A cook turns a dough roller by hand with this arm. Datum: the drive shaft's axis, at its end shoulder; outward is away from the machine.

- The shaft's shoulder is 13.95 mm across. A right-hand M12 × 1.5 thread, 19 mm long, follows it. Working torque turns the arm onto the thread.
- A steel ring, 12 × 18 × 2 mm, lies on the shoulder.
- A handle spindle, parallel to the shaft, is pressed in with a knurled seat 9.06 mm across the ridges and 12 mm long. The grip on it is up to 29 mm thick.
- Rolling takes 4.6 N m with friction; the hand should give 60 N at most.
- The shaft is 127 mm above table level, and the grip must pass at least 10 mm above that level.
- It must survive 150 N at mid-grip, 51 mm beyond the spindle's seat.
- Output: 1,500 a year, in a damp kitchen.

The hand force asks for at least 76 mm of radius and the table allows about 102. I choose 95 mm, which needs 48 N and leaves 17 mm under the grip.

An arm with two bosses suits a gravity die casting in A356, with all its draft from one side. It is 9 mm thick and tapers from 16 to 13 mm wide. At 150 N it bends with 12.6 N m at the hub's edge and twists with 8.8 N m, because the grip stands out; together that is about 65 MPa.

At 150 N the torque screws the hub against the shoulder with 6 to 9 kN, depending on the thread's friction. Directly on that narrow shoulder the casting would see at least 150 MPa. So I sink the steel ring in a seat 18.2 mm wide and 2 mm deep, which brings it down to 50 to 75 MPa.

The hub is 22 mm across and 17 mm long. The eye is 16 mm across at its root, which leaves about 3 mm round the spindle after draft.

CAD program (CadQuery, mm):

```python
"""Crank."""

import cadquery as cq

DRAFT = 2
CRANK_R = 95
CRANK_HUB_D, CRANK_HUB_L, CRANK_EYE_D, CRANK_EYE_L = 22, 17, 16, 12
CRANK_T, CRANK_W_HUB, CRANK_W_EYE = 9, 16, 13
CRANK_THREAD = 12
CRANK_SINK_D = 13
CRANK_WASHER_T = 2
CRANK_SEAT_D = 18.2
SPINDLE_SEAT_D = 9
cast = False

# arm, with its two long top edges rounded
crank = (
    cq.Workplane("XY")
    .polyline([(0, -CRANK_W_HUB / 2), (CRANK_R, -CRANK_W_EYE / 2), (CRANK_R, CRANK_W_EYE / 2), (0, CRANK_W_HUB / 2)])
    .close()
    .extrude(CRANK_T, taper=DRAFT)
    .faces(">Z")
    .edges("not |Y")
    .fillet(1.5)
)

# hub and eye, each blended into the arm and rounded at the top
for x, d, length, blend in ((0, CRANK_HUB_D, CRANK_HUB_L, 4), (CRANK_R, CRANK_EYE_D, CRANK_EYE_L, 1.4)):
    boss = cq.Workplane("XY", origin=(x, 0, 0)).circle(d / 2).extrude(length, taper=DRAFT)
    crank = (
        crank.union(boss)
        .edges()
        .filter(
            lambda e: 1 < e.Center().z < CRANK_T + 0.1
            and 0 < e.Center().x < CRANK_R
            and abs(e.Center().x - x) < d / 2
        )
        .fillet(blend)
    )
    crank = (
        crank.edges("%CIRCLE")
        .filter(lambda e: abs(e.Center().z - length) < 0.1 and abs(e.Center().x - x) < d / 2)
        .fillet(1.5)
    )

if not cast:
    crank = crank.cut(cq.Workplane("XY").circle(CRANK_SEAT_D / 2).extrude(CRANK_WASHER_T))
    # the thread is countersunk from the washer seat upwards
    crank = (
        crank.copyWorkplane(cq.Workplane("XY", origin=(0, 0, CRANK_WASHER_T)).workplane(invert=True))
        .pushPoints([(0, 0)])
        .cskHole(CRANK_THREAD, CRANK_SINK_D, 90)
    )
    crank = (
        crank.copyWorkplane(cq.Workplane("XY", origin=(0, 0, CRANK_EYE_L)))
        .pushPoints([(CRANK_R, 0)])
        .hole(SPINDLE_SEAT_D)
    )

result = crank
```
